Rain must not get into the radio box on a robot's deck, yet a technician has to open it from above. The box's walls are 1.5 mm thick and end 50.5 mm above the deck; it is 196 mm wide, runs from 12.5 to 168 mm behind the robot's middle, and its rear corners are cut off 24 mm each way. The base plate of the robot's arm lies 0.5 mm ahead of the box, 40 to 48 mm above the deck, so nothing may stick out there. A foam seal on the walls' edge, 3 mm thick and 8 mm wide, should be squeezed to 2 mm. On each side two M3 nuts stand 1.5 mm proud of the wall, 33 mm above the deck, at 30 and 128 mm behind the middle. An aerial with an M8 stud goes on top. Build 25 a year.

A cover that shuts downwards and is screwed from the sides leaves only the aerial's hole in its top. I bend it from 1.5 mm 5052-H32 sheet: a flat top and two skirts, with no corner to weld.

The skirts' inner faces are 199 mm apart, exactly over the nuts that stand proud of the walls. The screws therefore clamp metal on metal and don't pull the skirts inward. The screw holes fix the height of the top's underside, 52.5 mm above the deck, which squeezes the foam by a third along the sides.

The sheet alone would miss this in the middle of its front and rear edges. Soft closed-cell foam presses back with some 30 kPa, but only where the wall's 1.5 mm edge sinks into it. That is 0.045 N per millimetre of seal, or some 0.07 N with the pull of the foam beside the edge. It would bow the 199 mm span upward, and leave roughly 0.5 to 0.9 mm of squeeze there instead of 1 mm. Two 150 mm lengths of 10 x 10 x 1.5 mm aluminium angle are therefore bonded with epoxy across the top's underside, at 22 to 32 and 142 to 152 mm behind the robot's middle, clear of the foam. They reach down to 42.5 mm above the deck. An angle has a second moment of area of 250 mm4, and under 0.07 N/mm over the whole span it bows 5 x 0.07 x 199^4 / (384 x 70 000 x 250) = 0.08 mm. The sheet between angle and foam gives up to 0.1 mm more. So 0.8 to 0.9 mm of squeeze is left in the middle, still over a quarter of the foam's thickness, which seals.

The skirts reach down to 21 mm above the deck and stop near the cut corners, so two bends are enough. At the rear the flat top follows the corners and overhangs the wall by 3 mm, so that water drips off clear of the seal. The aerial's stud has an 8.2 mm hole on the centre line.

The part in FreeCAD (millimetres):

```python
"""Box cover. x is the robot's right, y forward from its middle, z up from the floor; the deck's top lies at z = 159."""

import FreeCAD as App
import Part
from FreeCAD import Vector

BASE_Y = (-10, 212)
BOX_T = 1.5
BOX_X = 98
BOX_REAR = -168
BOX_TOP = 213
BOX_SEAM = 180
BOX_SKIRT = -148
BOX_R = 1.5
BOX_EAVES = 3
BOX_BOLT_Y, BOX_BOLT_Z = (-30, -128), 192
AERIAL_Y = -95
ANGLE_L, ANGLE_W, ANGLE_Y = 150, 10, (-22, -142)  # two stiffeners under the top: length, width of each leg, and front edges
CLEARANCE = {3: 3.4, 4: 4.5, 5: 5.5}
CLINCH = {3: (4.2, 6.3, 1.5), 4: (5.4, 7.9, 2), 5: (6.4, 8.7, 2)}  # self-clinching nuts: hole, body, height
DOWN = (0, 0, -1)


def plain(at, along, d, depth):
    return Part.makeCylinder(d / 2, depth, Vector(*at), Vector(*along))


def clear(at, along, m, depth):
    return plain(at, along, CLEARANCE[m], depth)


BASE_OVERHANG = 2
BOX_FRONT = BASE_Y[0] - BASE_OVERHANG - 0.5
BOX_BOLTS = [(u, y) for u in (-1, 1) for y in BOX_BOLT_Y]
COVER_X = BOX_X + CLINCH[3][2]  # the skirts lie on the nuts, and clear of the wall
COVER_HOLES = ([clear((u * (COVER_X + BOX_T), y, BOX_BOLT_Z), (-u, 0, 0), 3, BOX_T) for u, y in BOX_BOLTS]
               + [plain((0, AERIAL_Y, BOX_TOP), DOWN, 8.2, BOX_T)])


def block(x, top, radius):
    """A block from skirt to skirt, with its two long top edges rounded."""
    box = Part.makeBox(2 * x, BOX_FRONT - BOX_SKIRT, top - BOX_SEAM, Vector(-x, BOX_SKIRT, BOX_SEAM))
    edges = [e for e in box.Edges if e.CenterOfMass.z > top - 0.01 and abs(e.CenterOfMass.x) > x - 0.01]
    return box.makeFillet(radius, edges)


# the bent sheet
sheet = block(COVER_X + BOX_T, BOX_TOP, BOX_R + BOX_T).cut(block(COVER_X, BOX_TOP - BOX_T, BOX_R))

# the eaves behind the skirts
edge, rear = COVER_X - BOX_R, BOX_REAR - BOX_EAVES
half = [(edge + rear - BOX_SKIRT, rear), (edge, BOX_SKIRT)]
points = [Vector(x, y, BOX_TOP - BOX_T) for x, y in half + [(-x, y) for x, y in half[::-1]]]
eaves = Part.Face(Part.makePolygon(points + points[:1])).extrude(Vector(0, 0, BOX_T))
corners = [e for e in eaves.Edges if abs(e.Length - BOX_T) < 0.01 and e.CenterOfMass.y < rear + 0.01]
eaves = eaves.makeFillet(5, corners)

angles = []  # bonded on, and drawn as one with the sheet
for y in ANGLE_Y:
    angles.append(Part.makeBox(ANGLE_L, ANGLE_W, BOX_T, Vector(-ANGLE_L / 2, y - ANGLE_W, BOX_TOP - 2 * BOX_T)))
    angles.append(Part.makeBox(ANGLE_L, BOX_T, ANGLE_W, Vector(-ANGLE_L / 2, y - BOX_T, BOX_TOP - BOX_T - ANGLE_W)))

cover = sheet.multiFuse([eaves] + angles).removeSplitter()
cover = cover.cut(COVER_HOLES)

result = cover
Part.show(result)
```
